The first cell's plus pole has to reach the row's M6 terminal, past the earthed end plate, at 50 A.

Datum: centre of the pole's top. x runs outward along the row (to the left, facing the poles), y up, z away from the cells. The pole is aluminium, 18 x 20 mm.

- Terminal: vertical screw axis at x 54.5, z -19.5. The nut's 14.2 mm flange faces up at y -9. A 15 mm washer and the next conductor go on top.
- End plate with its steel strap: x 20.5 to 37.5, up to z -3.
- Insulating moulding over it: face at z -1, out to x 44.5, and to x 65.5 between y -40 and -12.
- Cover: z 5.5.
- Sensing tab: on top at x 0, up to y -6.
- Sensing board, which the tab comes from: out to x 15.5, up to y -17, z 0.4 to 2.

Keep 5.5 mm from earthed metal wherever the moulding isn't between. Sealed housing, -10 to 40 °C outside. Make 60,000 a year.

The conductor must leave a pole that faces sideways and end on a nut that faces up. I stamp it from 2 mm aluminium 1350 in a progressive die; it welds by laser to the aluminium pole.

A 24 mm wide web crosses the end plate on the insulating moulding's side. It then turns down into a 20 mm neck, which lies over the moulding's longer part. From there an 18 mm tag folds back by 90 degrees and lies flat on the nut, with a 6.6 mm hole for the M6 screw. Its upper face is free for the washer and the next conductor.

The tag is the narrowest section: 50 / (18 x 2) = 1.4 A/mm². Its near edge is at x 45.5, which leaves 8 mm to the strap. A 6 mm slot separates tag and web, so the fold doesn't drag the web with it. A 3 mm hole shows the welding camera the pole's middle.

CAD program (FreeCAD, mm):

```python
"""Plus end bar, built as its mirror image, the minus end bar, and then mirrored.

The origin is the row's middle, level with the cells' tops; the brief's datum lies at (-184.5, 55, 3), and outward is -x.
"""

import FreeCAD as App
import Part
from FreeCAD import Vector

CLEAR = {3: 3.2, 4: 4.5, 5: 5.5, 6: 6.6}
CELLS = 10
CELL_T = 40
CELL_H = 97
POLE_Y = 55
POLE_H = 3
PAD_GAP = 1
END_LINER = 0.5
CELL_PITCH = CELL_T + PAD_GAP
CELL_XS = [(i - (CELLS - 1) / 2) * CELL_PITCH for i in range(CELLS)]
STACK_L = CELLS * CELL_PITCH - PAD_GAP
END_T = 16
END_X = STACK_L / 2 + END_LINER + END_T / 2
ROW_L = 2 * END_X + END_T
STRAP_OFF = 32
BAR_L = 63
BAR_W = 24
BAR_T = 2
SIGHT_HOLE = 3
BAR_TOP = POLE_H + BAR_T
TAG_OFF, TAG_Y, TAG_W, TAG_L = 18, 48, 18, 26  # the row's M6 terminals
TAG_X, TAG_Z = ROW_L / 2 + TAG_OFF, STRAP_OFF - CELL_H / 2
TAG_ROOT, TAG_RELIEF, END_BAR_NECK = 7, 6, 20


def prism(points, direction):
    """The closed outline through points, extruded along direction."""
    return Part.Face(Part.makePolygon(points + points[:1])).extrude(direction)


def edges_at(shape, point):
    """The edges whose centre lies at point."""
    return [e for e in shape.Edges if e.CenterOfMass.distanceToPoint(point) < 0.01]


def make_minus_end_bar():
    """From the last cell's pole, past the end plate, to a tag that lies on the terminal's nut."""
    start, knee = CELL_XS[-1] - (BAR_L - CELL_PITCH) / 2, STACK_L / 2 - 2
    near, far, root = TAG_X - TAG_W / 2, TAG_X + TAG_W / 2, TAG_Y - TAG_ROOT
    low, high = POLE_Y - BAR_W / 2, POLE_Y + BAR_W / 2

    outline = [(start, low), (knee, low), (knee, root - END_BAR_NECK), (far, root - END_BAR_NECK), (far, root),
               (near - TAG_RELIEF, root), (near - TAG_RELIEF, high), (start, high)]
    web = prism([Vector(x, y, POLE_H) for x, y in outline], Vector(0, 0, BAR_T))
    # all upright edges but the one where the tag continues the web's side
    middle = POLE_H + BAR_T / 2
    corners = [e for e in web.Edges
               if abs(e.CenterOfMass.z - middle) < 0.01
               and e.CenterOfMass.distanceToPoint(Vector(far, root, middle)) > 0.01]
    web = web.makeFillet(2, corners)

    section = [(TAG_Y, -TAG_L), (TAG_Y, BAR_TOP), (root, BAR_TOP),
               (root, POLE_H), (TAG_Y - BAR_T, POLE_H), (TAG_Y - BAR_T, -TAG_L)]
    tag = prism([Vector(near, y, z) for y, z in section], Vector(TAG_W, 0, 0))
    tag = tag.makeFillet(2 * BAR_T, edges_at(tag, Vector(TAG_X, TAG_Y, BAR_TOP)))
    tag = tag.makeFillet(BAR_T, edges_at(tag, Vector(TAG_X, TAG_Y - BAR_T, POLE_H)))

    terminal_hole = Part.makeCylinder(CLEAR[6] / 2, 3 * BAR_T, Vector(TAG_X, TAG_Y - 2 * BAR_T, TAG_Z), Vector(0, 1, 0))
    sight_hole = Part.makeCylinder(SIGHT_HOLE / 2, 3 * BAR_T, Vector(CELL_XS[-1], POLE_Y, POLE_H - BAR_T))
    return web.fuse(tag).removeSplitter().cut(terminal_hole).cut(sight_hole)


result = make_minus_end_bar().mirror(Vector(0, 0, 0), Vector(1, 0, 0))
Part.show(result)
```
